Two motor driver boards need cooling, and they stand on acrylic, which must not get hot in spots. Design what goes between them and the deck. It also has to stop the battery sliding back.

Datum: midway between the boards, on the deck; x points forward. The boards are 76 (x) by 90 (y), centred at y = ±50, with M3 holes on 68 x 82. Each has a gap pad below its transistors, 20 x 60, which works at 3.0 thickness. Power pins stick out underneath. From each board's centre, three phase pins stand 5 apart along y at (-31, 0), and two supply pins 5 apart along x at (4, -36).

The deck has holes for M4 at (±25, ±102). The battery's rear face is at x = 45, from y = -20 to 84. It weighs 1.03 kg; allow 50 N, and 1 mm of play. 100 robots a year.

One sheet under both boards spreads the heat over 84 x 216 of deck instead of two small spots. It is 3 mm 5052-H32, laser cut, with one bend, and black anodised.

The boards must sit 3 above the sheet for the pads to work. Standoffs 6 long, pressed through the 3 mm sheet until flush below, give just that, so the plate has eight 4.2 holes, drilled and reamed. The M4 holes lie beyond the boards' ends, where a screwdriver reaches them.

With only 3 mm of air, the power pins could touch metal. Windows of 10 x 20 under the phase pins and 14 x 8 under the supply pins take the metal away.

The battery stop is a lip bent up from the front edge. It is 60 wide and 18 high, with its face at x = 44, 1 behind the battery. It sits between two standoff holes, with a 3 mm relief at each side so that the bend doesn't tear the sheet. With 50 N at its top it sees about 750 / 90 = 8 MPa.

CAD program (CadQuery, mm):

```python
"""Heat plate. Its lip stands behind the pack."""

import cadquery as cq

CLEARANCE = {4: 4.5, 6: 6.6}
BATTERY = (132, 104, 58)
BATTERY_AT = (296, 10)
PACK_PLAY = 1
PACK_STOP = (60, 18, 27)
STANDOFF_D = 4.2
DRIVER_HOLES = (68, 82)
DRIVER_X = 185
DRIVER_Y = (-72, 28)
DRIVER_PLUGS = {"phases": (-31, 0), "supply": (4, -36), "hall": (-12, 39), "command": (12, 39)}
HEAT_PLATE, HEAT_PLATE_T, HEAT_PLATE_SCREWS = (84, 216), 3, (50, 204)
HEAT_PLATE_WINDOWS = {"phases": (10, 20), "supply": (14, 8)}  # under the pins of the drivers' power terminals
SIDES = (-1, 1)  # right, left


def corners_of(size):
    return [(i * size[0] / 2, j * size[1] / 2) for i in SIDES for j in SIDES]


HEAT_PLATE_AT = (DRIVER_X, sum(DRIVER_Y) / 2)
HEAT_PLATE_STANDOFFS = [(x, driver_y - HEAT_PLATE_AT[1] + y) for driver_y in DRIVER_Y for x, y in corners_of(DRIVER_HOLES)]
LIP_X, LIP_Y = BATTERY_AT[0] - BATTERY[0] / 2 - PACK_PLAY - HEAT_PLATE_AT[0], PACK_STOP[2] - HEAT_PLATE_AT[1]
LIP_ROOT = LIP_X - 3 * HEAT_PLATE_T


def flat_plate():
    """The flat part, notched for the lip and its reliefs."""
    notch = (
        cq.Workplane("XY", origin=(LIP_ROOT, LIP_Y, 0))
        .box(HEAT_PLATE[0], PACK_STOP[0] + 2 * HEAT_PLATE_T, HEAT_PLATE_T, centered=(False, True, False))
    )
    plate = (
        cq.Workplane("XY")
        .box(*HEAT_PLATE, HEAT_PLATE_T, centered=(True, True, False))
        .edges("|Z").fillet(4)
        .cut(notch)
    )
    for name, window in HEAT_PLATE_WINDOWS.items():
        x, y = DRIVER_PLUGS[name]
        windows = (
            cq.Workplane("XY")
            .pushPoints([(x, driver_y - HEAT_PLATE_AT[1] + y) for driver_y in DRIVER_Y])
            .rect(*window)
            .extrude(HEAT_PLATE_T)
            .edges("|Z").fillet(2)
        )
        plate = plate.cut(windows)
    return (
        plate.faces(">Z").workplane(origin=(0, 0, 0))
        .pushPoints(corners_of(HEAT_PLATE_SCREWS)).hole(CLEARANCE[4])
        .faces(">Z").workplane(origin=(0, 0, 0))
        .pushPoints(HEAT_PLATE_STANDOFFS).hole(STANDOFF_D)
    )


def bent_lip(thickness, radius):
    """The bent lip, from its root in the plate, with the inside radius of the bend."""
    outside = radius + thickness
    return (
        cq.Workplane("XZ", origin=(0, LIP_Y, 0))
        .moveTo(LIP_ROOT, 0)
        .lineTo(LIP_X - outside, 0)
        .tangentArcPoint((outside, outside))
        .lineTo(LIP_X, PACK_STOP[1])
        .lineTo(LIP_X - thickness, PACK_STOP[1])
        .lineTo(LIP_X - thickness, outside)
        .tangentArcPoint((-radius, -radius))
        .lineTo(LIP_ROOT, thickness)
        .close()
        .extrude(PACK_STOP[0] / 2, both=True)
    )


result = flat_plate().union(bent_lip(HEAT_PLATE_T, HEAT_PLATE_T), clean=True)
```
